- 400 a year are needed, for a plastic fork that stores ISO40 tool holders in water and abrasive slurry.
- The part stops the holder from turning, within 0.5° while the holder is central. The holder slides in horizontally toward it.
- All positions are in mm from the holder's axis.
- Holder flange: radius 31.78. It may settle 0.22 toward the part. Its drive slot is 16.1 wide with the floor at 22.8; the opposite slot's floor is at 25 and must not fit.
- Fork: a pocket 50.3 wide and 4 deep, rear wall at 64.65, rear corners R3, open at the front to a seat of radius 32. The part may not stand proud of it.
- Two M5 threads in the pocket floor, at ±17 and 42 behind the axis, take countersunk screws whose heads must end flush.
- Load: 70 N sideways, about 28 from the axis.

Grit is the main threat: the angle depends on a small side clearance that must not grow with wear. Stainless 304 resists water and should wear more slowly than acetal. The pocket depth sets a flat 4 mm plate, so the outline is laser cut from sheet and only the key, countersinks and edge chamfer are milled.

The key is 15.8 mm wide, 0.15 mm a side in the slot, which lets a central holder turn about 0.28°. Its nose narrows to 10.5 mm to find the slot. It ends at 23.2 mm, so it still clears the deep floor by 0.18 mm after the flange settles, while the 25 mm floor hits it.

The front edge follows a 32.7 mm radius. This sets it behind the seat and, with the holder central, keeps the key's root radii off the slot's corners.

At 50 mm wide the plate has 0.15 mm a side in the pocket; the conical screw heads centre it. Countersinks 11.2 mm across sink the heads flush and leave a 1.3 mm land.

CAD program (build123d, mm):

```python
"""Key plate."""

from build123d import *

PLATE_WIDTH = 50
PLATE_THICK = 4
PLATE_BACK = 64.5
PLATE_ARC_R = 32.7  # keeps the key's root radii clear of the drive slot's corners
PLATE_CORNER_R = 3
PLATE_POINT_R = 0.5
PLATE_EDGE = 0.3
KEY_WIDTH = 15.8
KEY_SHOULDER = 27.5
KEY_NOSE = 23.2
KEY_NOSE_WIDTH = 10.5
KEY_R = 0.8
SCREW_SPAN = 34
SCREW_BACK = 42
SCREW_HOLE = 5.8
SCREW_SINK = 11.2
SCREWS = [(side * SCREW_SPAN / 2, -SCREW_BACK) for side in (-1, 1)]


def plate_outline():
    with BuildSketch() as outline:
        with Locations((0, -PLATE_BACK)):
            RectangleRounded(PLATE_WIDTH, PLATE_BACK, PLATE_CORNER_R, align=(Align.CENTER, Align.MIN))
        Circle(PLATE_ARC_R, mode=Mode.SUBTRACT)
        fillet(outline.vertices().group_by(Axis.Y)[-1], PLATE_POINT_R)
        key = [(KEY_WIDTH / 2, -PLATE_ARC_R), (KEY_WIDTH / 2, -KEY_SHOULDER), (KEY_NOSE_WIDTH / 2, -KEY_NOSE)]
        Polygon(*key, *[(-x, y) for x, y in reversed(key)], align=None)
        fillet([v for v in outline.vertices() if abs(v.X) < KEY_WIDTH and v.Y > -PLATE_ARC_R], KEY_R)
    return outline.face()


with BuildPart() as plate:
    extrude(plate_outline(), PLATE_THICK, dir=(0, 0, -1))
    chamfer(plate.edges().group_by(Axis.Z)[-1], PLATE_EDGE)
    with Locations(*SCREWS):
        CounterSinkHole(SCREW_HOLE / 2, SCREW_SINK / 2, counter_sink_angle=90)

result = plate.part
```
